- Rear member of the rim under an enclosed workshop printer. It carries the feet of the rear corner posts and two service doors.
- Datum: middle of the rear top edge; x to the right seen from the front, y forward.
- Each end meets a side member, 60 mm wide and 120 mm high, cut at 45°. The rim is 1840 mm wide outside.
- A 2 mm floor sheet lies on top. M6 screws come down through it: posts at x ±775, y 17; door catch at x ±30, y 30; earth wires at x ±650 and +760, y 50.
- Door pins, 8 mm thick, enter at x ±730, y 10, and one door's bolt, equally thick, at x +130, or at -130 if the doors change sides. They reach 7 mm below the part's top.
- The doors weigh about 7 kg each and hang 3 mm above the floor sheet.
- Screws and pins are fitted from above.
- Dry workshop; 120 a year.

The rim has to close at two mitred corners and take screws and door pins from above. I use S235 rectangular tube, 60 x 120 x 4 mm, so the cut faces match the side members. It is sawn at 45° to 1840 mm along the outside and 1720 mm along the inside.

A closed tube gives no access for nuts, so the seven M6 threads are cut straight into the 4 mm top wall. The four pin holes are 8.5 mm, which leaves 0.25 mm all round an 8 mm pin. The pins reach 7 mm down, so they pass right through the wall and end in the hollow.

Bending is no concern. Both doors together, taken as 140 N at midspan, give 140 x 1840³ / (48 x 210,000 x 2.46 million) = 0.04 mm of sag, against a 3 mm door gap.

The tube is welded in and powder coated with the finished base, with its threads masked.

The part in CadQuery (millimetres):

```python
"""Base rear tube. Its origin is the middle of the rear bottom edge, with y forward and z up. Here x points left seen from the front, so the earth screw at +760 lies at -760."""

import cadquery as cq

SIDES = (-1, 1)
WIDTH = 1840
DEPTH = 1640
HALF_W, HALF_D = WIDTH / 2, DEPTH / 2
TUBE_W, TUBE_H, TUBE_WALL, TUBE_R = 60, 120, 4, 6
REAR_POST_W = 175
DOOR_GAP = 3
HEEL_GAP = 5  # the heel of a pivoted leaf sweeps 2.9 toward its post
LEAF_T = 20
PIVOT_IN = 10
PIVOT_HOLE = 8.5
SHOOT_ASIDE = 130
CATCH_PITCH = 60
CATCH_W = 20
BAY_EARTH_AT, MAIN_EARTH_AT = (650, 770), (760, 770)  # earth screws in the base's rim
REAR_W = WIDTH - 2 * REAR_POST_W
BAY_LEAF_W = REAR_W / 2 - DOOR_GAP / 2 - HEEL_GAP


def own(points):
    """Points in the product's x and y, in the tube's frame."""
    return [(-x, HALF_D - y) for x, y in points]


def drill(points, d, depth):
    """Holes down from the tube's top. A tapped hole is drawn at its thread's major diameter."""
    return cq.Workplane("XY", origin=(0, 0, TUBE_H)).pushPoints(points).circle(d / 2).extrude(-depth)


CATCH_IN = LEAF_T + CATCH_W / 2
POST_SCREWS = [(s * (HALF_W - REAR_POST_W + 30), HALF_D - 17) for s in SIDES]
BAY_PIVOTS = [(s * (DOOR_GAP / 2 + BAY_LEAF_W - PIVOT_IN), HALF_D - PIVOT_IN) for s in SIDES]
BAY_PINS = BAY_PIVOTS + [(s * SHOOT_ASIDE, HALF_D - PIVOT_IN) for s in SIDES]  # holes for pivots and shoot bolts
STRAP_SCREWS = [(s * BAY_EARTH_AT[0], BAY_EARTH_AT[1]) for s in SIDES]
CATCH_SCREWS = [(s * CATCH_PITCH / 2, HALF_D - CATCH_IN) for s in SIDES]
BASE_TAPS = POST_SCREWS + CATCH_SCREWS + STRAP_SCREWS + [MAIN_EARTH_AT]
length = WIDTH

bore = (
    cq.Workplane("XY")
    .box(length, TUBE_W - 2 * TUBE_WALL, TUBE_H - 2 * TUBE_WALL, centered=(True, False, False))
    .edges("|X")
    .fillet(TUBE_R - TUBE_WALL)
    .translate((0, TUBE_WALL, TUBE_WALL))
)

# mitred ends
mitre = (
    cq.Workplane("XY")
    .polyline([(-length / 2, 0), (0, -length / 2), (length / 2, 0), (0, length / 2)])
    .close()
    .extrude(TUBE_H)
)

result = (
    cq.Workplane("XY")
    .box(length, TUBE_W, TUBE_H, centered=(True, False, False))
    .edges("|X")
    .fillet(TUBE_R)
    .cut(bore)
    .intersect(mitre)
    .cut(drill(own(BASE_TAPS), 6, TUBE_WALL))
    .cut(drill(own(BAY_PINS), PIVOT_HOLE, TUBE_WALL))
)
```
